A carton gripper has two suction bars side by side under one round post. I need the piece that joins them.

The post is an aluminium tube, 40 mm outside, square to your part; its axis is the datum. It stays attached for good. The bars run along y with their middles at x ±78 mm and have flat tops. Each has two slots for M5 nuts, 25 mm either side of its middle. The bars must be adjustable a little and removable.

The post's upper end has a flange with six M5 screws on a 74 mm circle, the first at 0°. They are tightened from below with a straight driver, before the bars are fitted, and your part is in the way.

Size it for a carton that hangs on one bar only: 300 N at x 78. The gripper rides at the end of a long arm, so mass counts. 200 a year, dry hall.

The bars' flat tops lie in one plane, so a flat plate joins them: 6061-T6, 230 x 100 x 8 mm, laser-cut with every hole in the same pass and welded to the post.

Each bar gets four 6 mm holes over its slots, at y ±36 mm. They give an M5 screw 1 mm of play across, and the slots give adjustment along the bar. Six 10 mm holes on the 74 mm circle let the driver through to the flange's screws.

With 300 N on one bar, bending is highest beside the post, where two driver holes leave about 81 mm of width. The stress is 300 x 58 / (81 x 8² / 6) = 20 MPa, which is low even for aluminium softened by welding.

That allows a window of 50 x 44 mm over each bar. Together they save about 90 g. Corners are rounded to 8 mm.

The part in build123d (millimetres):

```python
"""Bridge plate."""

from build123d import *

POST_PCD = 74
BRIDGE_L, BRIDGE_W, BRIDGE_T, BRIDGE_SCREW_Y = 230, 100, 8, 36
BAR_X = 78
BAR_SLOT_X = 25
Z = Vector(0, 0, 1)
UP = (Align.CENTER, Align.CENTER, Align.MIN)
CUT = Mode.SUBTRACT


def outline(points, plane=Plane.XY):
    """A closed polygon; a third number rounds that corner."""
    with BuildSketch(plane) as sketch:
        with BuildLine():
            Polyline(*[p[:2] for p in points], close=True)
        make_face()
        for x, y, radius in (p for p in points if len(p) > 2):
            fillet(sketch.vertices().sort_by_distance((x, y, 0))[0], radius)
    return sketch.sketch


def rectangle(x0, x1, y0, y1, radius=0):
    return [(x, y, radius) if radius else (x, y) for x, y in ((x0, y0), (x1, y0), (x1, y1), (x0, y1))]


def block(x0, x1, y0, y1, z0, z1, radius=0, mode=Mode.ADD):
    extrude(outline(rectangle(x0, x1, y0, y1, radius), Plane.XY.offset(z0)), z1 - z0, dir=Z, mode=mode)


def rods(spots, way, d, length, mode=Mode.ADD):
    with Locations(*[Plane(spot, z_dir=way).location for spot in spots]):
        Cylinder(d / 2, length, align=UP, mode=mode)


def polar(d, angle, z=0):
    return Vector(d / 2, 0, z).rotate(Axis.Z, angle)


def circle_of(d, count, z=0, start=0):
    return [polar(d, start + k * 360 / count, z) for k in range(count)]


def bridge_spots(z):
    return [Vector(side * BAR_X + x, y, z) for side in (-1, 1) for x in (-BAR_SLOT_X, BAR_SLOT_X) for y in (-BRIDGE_SCREW_Y, BRIDGE_SCREW_Y)]


with BuildPart() as plate:
    block(-BRIDGE_L / 2, BRIDGE_L / 2, -BRIDGE_W / 2, BRIDGE_W / 2, 0, BRIDGE_T, 8)
    for side in (-1, 1):
        block(side * BAR_X - 25, side * BAR_X + 25, -22, 22, 0, BRIDGE_T, 8, CUT)
    rods(bridge_spots(0), Z, 6, BRIDGE_T, CUT)
    rods(circle_of(POST_PCD, 6), Z, 10, BRIDGE_T, CUT)  # a straight driver reaches the post flange's screws

result = plate.part
```
